- Keeps spray and rain off a membrane breather on the after deck of a small boat, while air still reaches it.
- Datum: the breather's axis, on the level deck; x forward, z up. The breather is a 10 mm hexagon with a round cap, 6 mm high in all.
- The cabin's back rises from x −1 and leans 38° forward. From z 17 up, a nearly upright face 36 mm wide takes over at x 12.
- A niche in the cabin's back, 14 mm wide, makes room for the breather. It runs forward to x 9.5 and must be covered too.
- An upright aerial, 9.8 mm across, stands behind at x −17.5 and is screwed on by hand.
- The cowl is glued on. Deck and cabin are one moulding in ASA.
- No load but knocks and water thrown from astern. Outdoors, in sunlight.
- 2,000 a year.

Water comes from above, from the sides and from astern. The cabin already closes the front, so the cowl needs only a back, two sides and a roof. Its open front is cut to the cabin's slope and the upright face above it, with 0.1 mm to spare.

It is moulded in ASA, which stands sunlight, with a 1.6 mm wall at the sides and roof. The back is thicker, from 1.7 mm to 2.3 mm just under the roof. With the front open, one core can form the whole inside. The sides taper by 3° and the back leans forward as it rises, so the piece draws off that core.

At 26 mm wide it covers the 14 mm niche with a margin each side. The foot of the back lies at x −11, which leaves 1.6 mm to the aerial. The cowl is 31 mm high.

A notch at the foot of the back, 8 mm wide and 2.5 mm high, lets air in and water out at the lowest point. The breather's cap stands higher than the notch.

The model, in CadQuery:

```python
"""Vent cowl. Keeps spray off the breather; it lies against the cabin's back."""

import math
import cadquery as cq

CABIN_BACK_X = 189
CABIN_BACK_LEAN = 38
SHELF_Z = 140
VENT_X, COWL_W, COWL_WALL = 190, 26, 1.6
COWL_ROWS = ((0, 179), (17, 181), (31, 189))  # height above the deck, and x of the back from the boat's stern, where the breather's axis is at VENT_X
CLAMP_L = 37
REAR_HEEL_X, REAR_PAD_Z = 240, 176


def lean(rise, angle):
    return rise * math.tan(math.radians(angle))


def side_view(*points):
    """A polygon of (x, z) in the centre plane."""
    return cq.Workplane("XZ").polyline(points).close()


def cowl_body(wall):
    rows = []
    for rise, back in COWL_ROWS:
        z = rise - wall if rise == COWL_ROWS[-1][0] else rise - (wall > 0) * 0.4
        row = cq.Sketch().rect(40, COWL_W - 2 * wall - 2 * lean(z, 3)).vertices().fillet(4 - wall)
        rows.append(row.moved(cq.Location(cq.Vector(back + 1.1 * wall - VENT_X + 20, 0, z))))
    return cq.Workplane("XY").placeSketch(*rows).loft(ruled=True)


def cowl_front():
    """What the cabin's back and the upright face above it take from the cowl."""
    top, heel = COWL_ROWS[-1][0], CABIN_BACK_X - VENT_X - 0.1
    face = REAR_HEEL_X - CLAMP_L - VENT_X - 0.1 - lean(REAR_PAD_Z - SHELF_Z, 3)
    knee = (face - heel) / (lean(1, CABIN_BACK_LEAN) - lean(1, 3))
    return side_view(
        (heel - lean(1, CABIN_BACK_LEAN), -1),
        (face + lean(knee, 3), knee),
        (face + lean(top, 3), top),
        (60, top),
        (60, -1),
    ).extrude(40, both=True)


def cowl_notch():
    """Lets air in and water out."""
    root, tip, draft = -1, 2.5, 5
    grow = lean(tip - root, draft)
    return (
        cq.Workplane("XY", origin=(COWL_ROWS[0][1] - VENT_X, 0, root))
        .rect(5 + 2 * grow, 8 + 2 * grow)
        .workplane(offset=tip - root)
        .rect(5, 8)
        .loft(ruled=True)
    )


result = cowl_body(0).cut(cowl_body(COWL_WALL)).cut(cowl_front()).cut(cowl_notch())
```
